This shaft runs down the middle of a robot wrist's bend reducer and links two mitre gears. It also carries the bevel wheel that drives the reducer. Heights are from the lower gears' crossing point; the upper one is at 90.

- End bearings, bore 10: −26 to −20 and 118 to 124.
- Mitre gears, bore 10, keyway 3 wide: 12 to 27 and 102 to 117, each with a 1 mm shim above it, and the upper one with another below.
- Bevel wheel's bearings: 17 × 26 × 5 at 42 to 47, 15 × 24 × 5 at 67 to 72. They must be held both ways. The wheel's bore between them is 21.
- Everything is fitted from the ends, and heights are set by shims.
- Peak torque 3.2 N m at up to 3,200 rpm. The wheel turns at 1,500 rpm and presses sideways with about 250 N.
- One per arm, 400 arms a year.

Two gears, four bearings and their shims must slide on from the ends, so the shaft is stepped: 10 mm at the foot, a 19 mm collar, then 17, 15 and again 10 mm. The collar holds the wheel's lower bearing. The bearing's own rounded corner may reach 18.2 mm, so the collar's edge under it is broken by 0.1 mm at most, which gives a face of 18.8 mm. The shaft's usual 0.5 mm chamfer would leave a face only 18 mm across, and the bearing could rest on an edge. A shimmed circlip on the 15 mm length holds the upper one, and a second circlip near the foot takes the shim that sets the shaft's height.

All bearings have inner rings, so nothing rolls on the shaft itself and it needs no hard skin. Heat-treated 42CrMo4 bar is turned and its seats are ground.

The 17 and 15 mm lengths pass through the wheel's 21 mm bore with room to spare. Each mitre gear has a 3 × 3 × 14 key.

The part in CadQuery (millimetres):

```python
"""Cross shaft."""

import cadquery as cq

KEY_SIDE = cq.Plane((0, 0, 0), (0, 0, 1), (1, 0, 0))  # a shaft's right side, with x along the shaft
LEAD_IN = 0.5
SEAT_EDGE = 0.1  # at most, where a bearing rests on a shoulder: the ring's own corner may take 0.6 of the face
TIGHT = 0.01
BOND, NIP = 0.03, 0.3  # a seat's play for retaining compound; the gap between the end of the 17 mm length and the wheel's upper bearing
END_PLAY = 0.1
ROD = 10
KEY_WIDTH, KEY_LENGTH, KEY_IN_SHAFT = 3, 14, 1.8  # DIN 6885 A
CLIP_10 = (10, 9.6, 1)  # shaft diameter, groove diameter, thickness
CLIP_15 = (15, 14.4, 1.2)
B6803_BORE = 17
B6802_BORE, B6802_WIDTH = 15, 5
B6900_WIDTH = 6
SETTING = 1
WRIST_MITRE_FRONT, WRIST_MITRE_BACK = 12, 27  # front and back: from the cones' apex
BEND_WHEEL_FRONT, BEND_WHEEL_BACK = 18, 27
TRANSFER_MODULE, TRANSFER_TEETH = 1.5, 30

IDLER_UP = TRANSFER_MODULE * TRANSFER_TEETH
CHEEK_UP = 2 * IDLER_UP
WAVE_INPUT = 20
DRUM_TOP = 114
MITRE_SEAT, WHEEL_SEAT = WRIST_MITRE_BACK + SETTING, BEND_WHEEL_BACK + SETTING  # the shoulders behind the gears' shims
BEND_SEAT = CHEEK_UP - WHEEL_SEAT
CROSS_RACE, RELIEF = CHEEK_UP + MITRE_SEAT - DRUM_TOP, 0.5  # the top bearing's underside, above DRUM_TOP; how far the shaft's ends stop short of the end bearings' outer faces
MITRE_END, MITRE_KEY = WRIST_MITRE_FRONT - SETTING, (WRIST_MITRE_FRONT + WRIST_MITRE_BACK) / 2
CROSS_FOOT, WHEEL_TOP = -20, CHEEK_UP - BEND_WHEEL_FRONT
WHEEL_RACES = [BEND_SEAT - WAVE_INPUT, WHEEL_TOP - B6802_WIDTH]

START = CROSS_FOOT - B6900_WIDTH + RELIEF
END = DRUM_TOP + CROSS_RACE + B6900_WIDTH - RELIEF
END_R = (ROD - TIGHT) / 2
MITRE_R = (ROD + TIGHT) / 2
COLLAR_R = 19 / 2
LOWER_RACE_R = (B6803_BORE - TIGHT) / 2
UPPER_RACE_R = (B6802_BORE - TIGHT) / 2
BOND_R = (ROD - BOND) / 2

# The half section, with each outside corner chamfered; a step too low for that is a short cone.
profile = [
    (0, START),
    (END_R - LEAD_IN, START),
    (END_R, START + LEAD_IN),
    (END_R, MITRE_END),
    (MITRE_R, MITRE_END + LEAD_IN),
    (MITRE_R, MITRE_SEAT),
    (COLLAR_R - LEAD_IN, MITRE_SEAT),
    (COLLAR_R, MITRE_SEAT + LEAD_IN),
    (COLLAR_R, WHEEL_RACES[0] - SEAT_EDGE),
    (COLLAR_R - SEAT_EDGE, WHEEL_RACES[0]),
    (LOWER_RACE_R, WHEEL_RACES[0]),
    (LOWER_RACE_R, WHEEL_RACES[1] - NIP - LEAD_IN),
    (LOWER_RACE_R - LEAD_IN, WHEEL_RACES[1] - NIP),
    (UPPER_RACE_R, WHEEL_RACES[1] - NIP),
    (UPPER_RACE_R, CHEEK_UP + MITRE_END - LEAD_IN),
    (UPPER_RACE_R - LEAD_IN, CHEEK_UP + MITRE_END),
    (BOND_R, CHEEK_UP + MITRE_END),
    (BOND_R, CHEEK_UP + WRIST_MITRE_BACK),
    (END_R, CHEEK_UP + WRIST_MITRE_BACK + LEAD_IN),
    (END_R, END - LEAD_IN),
    (END_R - LEAD_IN, END),
    (0, END),
]
shaft = cq.Workplane("XZ").polyline(profile).close().revolve(360, (0, 0, 0), (0, 1, 0))

for (d, groove, thick), z in [(CLIP_10, CROSS_FOOT + SETTING), (CLIP_15, WHEEL_TOP + SETTING)]:
    ring = (
        cq.Workplane("XY", origin=(0, 0, z - END_PLAY / 2))
        .circle((d + 1) / 2)
        .circle(groove / 2)
        .extrude(thick + END_PLAY)
    )
    shaft = shaft.cut(ring)

# Keyseats on the shaft's +X side
keyseats = (
    cq.Workplane(KEY_SIDE)
    .workplane(offset=ROD / 2 - KEY_IN_SHAFT)
    .pushPoints([(MITRE_KEY, 0), (CHEEK_UP + MITRE_KEY, 0)])
    .slot2D(KEY_LENGTH, KEY_WIDTH)
    .extrude(KEY_IN_SHAFT + 0.5)
)

result = shaft.cut(keyseats)
```
